At each end of a servo motor's stator, 2,000 a year in all, an insulator must keep the copper off the steel and guide the wire round the teeth while a 2.5 mm needle winds it under tension. It lies on a stack with a 58 mm bore and twelve teeth 8.4 mm wide, whose slots run from 30.8 to 45 mm from the axis and open to the bore by 3 mm; slot liners pass through it and stand 2.5 mm out of the stack. Each tooth gets 23 turns of 1.3 mm wire, the housing round it is 98 mm in the bore, a 56.6 mm rotor must slide through, and the windings may reach 150 °C on a 340 V supply.

Heat and wire tension call for a stiff plastic that keeps its shape at 150 °C, so it is moulded in PPS-GF40. A two-plate mould parts at the face that lies on the stack.

A 2.5 mm plate covers the steel and matches the liners' overhang. Over each tooth stands a rounded nose of about 4.2 mm radius, so the wire turns in a half circle instead of over a sharp corner. The noses are hollow underneath with 1.4 to 1.5 mm walls; solid ones would sink in moulding.

Inner and outer guard walls, reaching 11 mm from the stack and 1.3 mm thick at the root, stop the turns from sliding toward the rotor or the housing. The inner wall is slit at each slot opening so the needle can pass. The 59 mm bore clears the rotor by 1.2 mm a side, and the 97.4 mm outside enters the housing freely.

The model, in build123d:

```python
"""End insulator."""

import math
from build123d import *

STATOR_BORE = 58
TEETH, TOOTH_W, SLOT_OPENING, SLOT_TOP, SLOT_FLOOR, SLOT_R = 12, 8.4, 3, 30.8, 45, 1
HALF_SLOT = 180 / TEETH
CAP_T, CAP_D, CAP_BORE, CAP_WALL, CAP_H, CAP_DRAFT, CAP_R, NOSE_WALL = 2.5, 97.4, 59, 1.3, 11, 0.6, 0.4, 1.6


def slope(degrees):
    return math.tan(math.radians(degrees))


def polar(radius, degrees):
    return radius * math.cos(math.radians(degrees)), radius * math.sin(math.radians(degrees))


def outline(points, plane=Plane.XY):
    """A sketch through points (x, y) or (x, y, corner radius)."""
    with BuildSketch(plane) as sketch:
        Polygon(*[p[:2] for p in points], align=None)
        for radius in {p[2] for p in points if len(p) > 2}:
            corners = [p[:2] for p in points if p[2:] == (radius,)]
            fillet([v for v in sketch.vertices() if any(math.dist((v.X, v.Y), c) < 1e-5 for c in corners)], radius)
    return sketch.sketch


def half_section(points):
    """A sketch through points (radius, z), to be revolved."""
    return outline(points, Plane.XZ)


def slot_half_width(s, inset=0):
    """Half the width of a slot, at s from the axis along its middle."""
    c, sine = polar(1, HALF_SLOT)
    return (s * sine - TOOTH_W / 2 - inset) / c


def slot_points():
    """One slot along +x, from inside the bore."""
    side = [(STATOR_BORE / 2 - 1, SLOT_OPENING / 2), (SLOT_TOP, SLOT_OPENING / 2, 0.3), (SLOT_TOP, slot_half_width(SLOT_TOP), 0.3), (SLOT_FLOOR, slot_half_width(SLOT_FLOOR), SLOT_R)]
    return [(p[0], -p[1], *p[2:]) for p in side] + side[::-1]


def nose_core():
    """The hollow under one nose, which keeps the wall even."""
    half = TOOTH_W / 2 - NOSE_WALL
    arch = [(-half - CAP_T * slope(2), 0), (half + CAP_T * slope(2), 0), (half, CAP_T + half, half - 0.2), (-half, CAP_T + half, half - 0.2)]
    near, far, lean = SLOT_TOP + 0.5, SLOT_FLOOR + 1.5, CAP_H * slope(2)
    with BuildPart() as core:
        extrude(outline(arch, Plane.YZ), far, dir=(1, 0, 0))
        extrude(half_section([(near, 0), (far, 0), (far - lean, CAP_H), (near + lean, CAP_H)]), TOOTH_W, both=True, mode=Mode.INTERSECT)
    return core.part


lean, inner, outer = CAP_H * slope(CAP_DRAFT), CAP_BORE / 2, CAP_D / 2
gap = [(inner - 2, -SLOT_OPENING / 2), (SLOT_TOP + 0.3, -SLOT_OPENING / 2), (SLOT_TOP + 0.3, SLOT_OPENING / 2), (inner - 2, SLOT_OPENING / 2)]
with BuildPart() as window:
    extrude(outline(slot_points()), CAP_T + CAP_R + 0.1)
    extrude(outline(gap), CAP_H, taper=-CAP_DRAFT)
with BuildPart() as nose:
    with BuildSketch(Plane.YZ.offset(inner + 0.5)):
        with Locations((0, CAP_T - 0.1)):
            Circle(TOOTH_W / 2 - 0.02)
    extrude(amount=outer - inner - 1.2)
    split(bisect_by=Plane.XY.offset(CAP_T))
with BuildPart() as insulator:
    # A plate with an inner and an outer guard wall
    channel = [(inner, 0), (outer, 0), (outer - lean, CAP_H), (outer - CAP_WALL + lean, CAP_H), (outer - CAP_WALL, CAP_T, CAP_R),
               (inner + CAP_WALL, CAP_T, CAP_R), (inner + CAP_WALL - lean, CAP_H), (inner + lean, CAP_H)]
    revolve(half_section(channel), Axis.Z)
    with PolarLocations(0, TEETH):
        add(window.part, mode=Mode.SUBTRACT)
    # A rounded nose on each tooth, over which the wire turns
    with PolarLocations(0, TEETH, HALF_SLOT):
        add(nose.part)
        add(nose_core(), mode=Mode.SUBTRACT)

result = insulator.part
```
